A keyed wheel on a 35 mm axle must not wander sideways if its set screw comes loose. On its outer side, 73.5 mm separate the end of its hub, 60 mm in diameter, from the inner ring of the next bearing, which is 46 mm in diameter and turns with the axle. A fixed 12 mm plate with a 50 mm hole stands between them. The 2 mm of play that the wheel needs is left on its other side. Scrubbing can push the wheel sideways with 1.3 kN. The axle has an open keyway here, and the part slides on over its end; 24 a year.

All the parts it touches turn together, so a plain tube on the axle is enough: no bearing, no thread. It is turned from S235 and zinc-plated.

The length fills the whole 73.5 mm, since the play is on the other side. The outside diameter has two limits. At 45 mm it stays just inside the 46 mm inner ring, so it cannot rub on the bearing's fixed parts, and it passes the plate's 50 mm hole with 2.5 mm all round.

The bore is 35.2 mm: loose enough to slide along the axle by hand, close enough to stay central. That leaves a ring of 617 mm², and 1.3 kN puts 2 MPa on it. Chamfers of 0.5 mm on all edges keep burrs off the bearing's face.

CAD program (build123d, mm):

```python
"""Long wheel spacer."""

from functools import cache
from build123d import *

RAIL_X = 850
CHASSIS_LEFT = -940
WHEEL_PLATE_T = 12
AXLE_D = 35
HUB_FROM = -30
WHEEL_SPACER_D = 45
WHEEL_SPACER_BORE = AXLE_D + 0.2
AXLE_INSERT = (46, AXLE_D, 1.5, 44.4, 8)


def outline(points, radius=0):
    """A sketch through the points, its corners rounded."""
    turning = sum(a[0] * b[1] - b[0] * a[1] for a, b in zip(points, [*points[1:], points[0]]))
    with BuildSketch(mode=Mode.PRIVATE) as sketch:
        Polygon(*(points if turning > 0 else points[::-1]), align=None)
        if radius:
            fillet(sketch.vertices(), radius)
    return sketch.sketch


def turned(profile):
    """A solid of revolution about z through the points (radius, z); a third number is the fillet in that corner."""
    with BuildPart() as piece:
        with BuildSketch(Plane.XZ) as section:
            add(outline([point[:2] for point in profile]))
            for r, z, radius in [point for point in profile if len(point) == 3]:
                fillet(section.vertices().sort_by_distance((r, z, 0))[0], radius)
        revolve(axis=Axis.Z)
    return piece.part


def sleeve_profile(d, bore, length, edge=0.5):
    r, s = d / 2, bore / 2
    return [(s + edge, 0), (r - edge, 0), (r, edge), (r, length - edge), (r - edge, length), (s + edge, length), (s, length - edge), (s, edge)]


LONG_WHEEL_SPACER_L = (HUB_FROM - RAIL_X) - (CHASSIS_LEFT - WHEEL_PLATE_T - AXLE_INSERT[2])


def wheel_spacer_profile(length):
    return sleeve_profile(WHEEL_SPACER_D, WHEEL_SPACER_BORE, length)


@cache
def make_long_wheel_spacer():
    return turned(wheel_spacer_profile(LONG_WHEEL_SPACER_L))


result = make_long_wheel_spacer()
```
